- Job: shut in the bare solder joints of a battery plug and its fuse holder on top of a power board. Some of these joints lie ahead of the fuse, so a dropped screw here could short a 16.8 V battery pack.
- Datum: a point on the board's top face, y along the row of joints.
- The plug's two pins are at x ±3.6, y -10.8, in 4.5 mm holes. The fuse holder's joints follow on the other side, up to y 14.
- Keep 3.5 mm free above the board over all joints.
- A switch hangs 9.4 mm above the board. Two leads pass through the board at x ±6, y 20.7, in 3.75 mm holes.
- The board has no holes to spare for this part.
- Indoors, with vibration from walking; no load.
- Two a year.

The cover must insulate, must not feed a fire and cannot be screwed down. It is a five-sided box printed in flame-retardant ABS, with its rim bonded to the board by neutral silicone. For two a year, printing needs no tool.

Outside it is 15.6 x 31 x 5 mm. Walls of 1 mm leave 13.6 x 29 mm inside, which clears the plug's pin holes by about 1 mm at the sides. The 1.2 mm roof leaves 3.8 mm over the board for the joints, and 4.4 mm of air remains below the switch. The end wall stops 3.3 mm short of the leads' holes.

It prints with the roof on the bed, so the cavity opens upward and needs no support. It is printed solid, since thin walls with gaps would not insulate reliably.

The model, in FreeCAD:

```python
"""Joint cover. Shuts in the only bare metal that lies ahead of a pack's fuse; its roof is on z = 0, and its rim is bonded to the board with neutral silicone."""

import FreeCAD as App
import Part
from FreeCAD import Vector

COVER = (15.6, 31, 5)
COVER_WALL = 1
COVER_ROOF = 1.2


def rounded_box(length, width, height, radius, z=0):
    """Box centred on the z axis, its base at z, with its upright edges rounded."""
    box = Part.makeBox(length, width, height, Vector(-length / 2, -width / 2, z))
    upright = [e for e in box.Edges if e.BoundBox.ZLength > height / 2]
    return box.makeFillet(radius, upright)


cover = rounded_box(*COVER, 2 * COVER_WALL)
cover = cover.cut(
    rounded_box(COVER[0] - 2 * COVER_WALL, COVER[1] - 2 * COVER_WALL, COVER[2], COVER_WALL, COVER_ROOF)
)

result = cover
Part.show(result)
```
